A shock absorber is fastened to its swinging arm by this stud, which joins the flat underside of a domed cup in 2 mm S355 sheet, 15.9 mm across before the cup turns up in a 45° cone. From the arm bush's upper face as datum, the bush's steel sleeve, 12 mm in the bore, reaches 35 mm down with its washers, followed by an M10 x 1.5 lock nut 10 mm high, tightened to 30 Nm while a spanner keeps the damper from turning. The road brings 6.1 kN in compression and 3 kN in tension, in water and dust, and the yearly need is 30,000.

The nut's 30 Nm makes about 15 kN, or 259 MPa on the 58 mm² of an M10 thread. Cold-headed 23MnB4, hardened and tempered to class 8.8, carries that with room to spare and can still be welded.

Below the head the stud is 49 mm long: 35 mm for the bush, 10 mm for the nut and 4 mm over. The last 32 mm are threaded. The plain shank is 9 mm, close to the thread's pitch diameter, so the thread can be rolled from the same blank. Its 1 mm root radius clears the sleeve's 12 mm bore.

A hexagon 17 mm across and 7 mm high takes the spanner, so tightening doesn't twist the weld. On top, a 16 mm boss covers the cup's flat and carries a ring projection of 13 mm diameter and 0.8 mm height. It melts into a weld about 3 mm wide: 6.1 kN on 122 mm² is 50 MPa.

The part in CadQuery (millimetres):

```python
"""Lower stud."""

import math

import cadquery as cq

STUD_D = 10
HEX_AF = 17
HEX_H = 7
BOSS_D, BOSS_H = 16, 2  # weld boss, as wide as the cup's flat so that the cone takes the load
RING_D, RING_FOOT, RING_CREST, RING_H = 13, 2.5, 0.8, 0.8  # ring projection on the boss; it melts into a weld 3 wide
SHANK_D, SHANK_R, STUD_L, STUD_THREAD_L, STUD_CHAMFER = 9, 1, 49, 32, 1
PROJECTION = [((RING_D + across) / 2, HEX_H + BOSS_H - down)
              for across, down in ((RING_FOOT, RING_H), (RING_CREST, 0), (-RING_CREST, 0), (-RING_FOOT, RING_H))]

thread = cq.Workplane("XY", origin=(0, 0, -STUD_L)).circle(STUD_D / 2).extrude(STUD_THREAD_L)
hexagon = cq.Workplane("XY").polygon(6, HEX_AF / math.cos(math.pi / 6)).extrude(HEX_H)
boss = cq.Workplane("XY", origin=(0, 0, HEX_H)).circle(BOSS_D / 2).extrude(BOSS_H - RING_H)
ring = cq.Workplane("XZ").polyline(PROJECTION).close().revolve(360, (0, 0, 0), (0, 1, 0))

stud = (
    cq.Workplane("XY")
    .circle(SHANK_D / 2)
    .extrude(-STUD_L)
    .union(thread)
    .faces("<Z")
    .edges()
    .chamfer(STUD_CHAMFER)
    .union(hexagon)
    .edges("%CIRCLE")
    .edges(">Z")
    .fillet(SHANK_R)
    .union(boss)
    .union(ring)
)

result = stud
```
